Inside a tracked robot's hull, this shelf carries the mast and roofs the control board. Dimensions are from the mast's axis, forward positive.

The mast's foot is 38 mm across, with a 16 mm pilot 4 mm long and three M4 screws from below on a 15 mm radius, the first straight ahead. A hand may push the mast with 20 N, 282 mm above the shelf. Side plates stand 71 mm to each side, with pockets 2 mm deep and M4 x 20 screws 15 and 62 mm ahead. A cross wall, its top level with the shelf's, ends 18 mm behind the axis; the gearmotors' mounts begin 123 mm ahead.

The board, 70 x 124 mm, hangs below on 5 mm spacers, centred 60 mm ahead, with six M3 screws 30 mm fore and aft of that and at 0 and 57 mm to each side. Its middle gets warm and wants 10 mm of air. Drips from above must not reach it. Bundles of leads come down beside the mast. Quantity: five a year.

The push on the mast comes to 20 x 0.282 = 5.6 N m, which the three screws and the foot's rim pass into the shelf. I mill it from 10 mm PA6, 119 x 146 mm, with its sides 2 mm into the plates' pockets and two M4 threads, 14 mm deep, in each side edge.

A 16.2 mm hole takes the foot's pilot, so the screws needn't locate the mast. The six M3 threads for the board are blind, 6.2 mm deep, so no water follows them down.

Under the shelf I mill a pocket 48 x 104 mm and 6 mm deep. With the 5 mm spacers it gives 11 mm of air over the warm part and leaves a 4 mm roof. It stays inside the ring of board screws, which keep the full thickness.

Two windows, 20 x 32 mm with 5 mm corners, pass the leads on either side of the mast, behind the board.

CAD program (build123d, mm):

```python
"""Shelf. The origin is 29 mm ahead of the mast's axis, on the underside; x points forward and z up."""

import math
from typing import NamedTuple
from build123d import *

PITCH = {2: 0.4, 3: 0.5, 4: 0.7, 5: 0.8, 6: 0.75, 8: 1.25}  # M6 is a fine thread
CLEAR = {2: 2.4, 3: 3.4, 4: 4.5, 8: 8.5}
SINK = {3: 6.8, 4: 9.1}  # for ISO 10642 heads
DRILL_POINT = 118
HULL_Y, PLATE = 81, 10
INNER_Y = HULL_Y - PLATE
SHELF_FRONT = 72
BULKHEAD_X = -52
SHELF_SCREW_X = (-14, 33)
SHELF_REAR = BULKHEAD_X + PLATE / 2
HULL_SCREW = 20
DADO = 2
SPAN_Y = INNER_Y + DADO
CONTROL_X = 31
CONTROL_HOLES = [(x, y) for x in (-30, 30) for y in (-57, 0, 57)]
LEAD_WINDOW, LEAD_WINDOW_AT = (20, 32, 5), (-32, 44)  # one each side of the mast
MAST_X = -29
FOOT_PILOT_D = 16
FOOT_SCREWS = [(15 * math.cos(math.radians(a)), 15 * math.sin(math.radians(a))) for a in (0, 120, 240)]
SIDES = (-1, 1)
UP = (0, 0, 1)


class Drilling(NamedTuple):
    """A hole of diameter d and full depth; tapped to thread depth if tap is given, countersunk to sink, reamed to ream."""

    at: tuple
    along: tuple
    d: float
    depth: float
    tap: int = 0
    thread: float = 0
    sink: float = 0
    point: float = DRILL_POINT
    ream: float = 0


def tapped(at, along, m, thread, through=False):
    """A blind hole is drilled three pitches past its thread; a through hole is tapped two pitches out of the far face."""
    thread += 2 * PITCH[m] * through
    return Drilling(tuple(at), tuple(along), m - PITCH[m], thread + 3 * PITCH[m], m, thread)


def clearance(at, along, m, depth, sunk=False):
    return Drilling(tuple(at), tuple(along), CLEAR[m], depth + 0.5, sink=SINK[m] if sunk else 0)


def drill(holes):
    """Cuts the holes from the part that is being built."""
    cutters = []
    for hole in holes:
        r, axis = (hole.ream or hole.d) / 2, Plane(origin=hole.at, z_dir=hole.along)
        mouth = max(hole.tap / 2, r)
        profile = [(0, 0), (hole.sink / 2, 0), (mouth, hole.sink / 2 - mouth)] if hole.sink else [(0, 0), (mouth, 0)]
        profile += [(mouth, hole.thread), (r, hole.thread)] if hole.tap else []
        profile += [(r, hole.depth), (0, hole.depth + r / math.tan(math.radians(hole.point / 2)))]
        cutters.append(axis.location * Solid.revolve(Face(Wire.make_polygon([(x, 0, z) for x, z in profile])), 360, Axis.Z))
    for cutter in cutters:
        add(cutter, mode=Mode.SUBTRACT)


def block(length, width, low, high, radius=0, at=(0, 0), mode=Mode.ADD):
    """Extrudes a rectangle, with rounded corners if a radius is given, from z = low to high."""
    with BuildSketch(Plane.XY.offset(low)) as sketch:
        with Locations(at):
            RectangleRounded(length, width, radius) if radius else Rectangle(length, width)
    extrude(sketch.sketch, high - low, mode=mode)


def rounds(d, low, high, at=((0, 0),), plane=Plane.XY, mode=Mode.ADD):
    """Extrudes circles from low to high along the plane's normal."""
    with BuildSketch(plane.offset(low)) as sketch:
        with Locations(*at):
            Circle(d / 2)
    extrude(sketch.sketch, high - low, dir=plane.z_dir, mode=mode)


END_THREAD = HULL_SCREW - PLATE + DADO + 2
LEAD_WINDOWS = [(LEAD_WINDOW_AT[0], s * LEAD_WINDOW_AT[1]) for s in SIDES]
SHELF_POCKET, SHELF_POCKET_DEPTH = (48, 104, 8), 6
SHELF_EDGE_HOLES = [tapped((x, s * SPAN_Y, PLATE / 2), (0, -s, 0), 4, END_THREAD) for s in SIDES for x in SHELF_SCREW_X]
SHELF_FACE_HOLES = [clearance((MAST_X + x, y, 0), UP, 4, PLATE) for x, y in FOOT_SCREWS]
SHELF_FACE_HOLES += [tapped((CONTROL_X + x, y, 0), UP, 3, 6.2) for x, y in CONTROL_HOLES]
SHELF_PILOT_D = FOOT_PILOT_D + 0.2

with BuildPart() as shelf:
    block(SHELF_FRONT - SHELF_REAR, 2 * SPAN_Y, 0, PLATE, at=((SHELF_FRONT + SHELF_REAR) / 2, 0))
    block(*SHELF_POCKET[:2], 0, SHELF_POCKET_DEPTH, SHELF_POCKET[2], (CONTROL_X, 0), Mode.SUBTRACT)
    for at in LEAD_WINDOWS:
        block(*LEAD_WINDOW[:2], 0, PLATE, LEAD_WINDOW[2], at, Mode.SUBTRACT)
    rounds(SHELF_PILOT_D, 0, PLATE, [(MAST_X, 0)], mode=Mode.SUBTRACT)
    drill(SHELF_EDGE_HOLES + SHELF_FACE_HOLES)

result = shelf.part
```
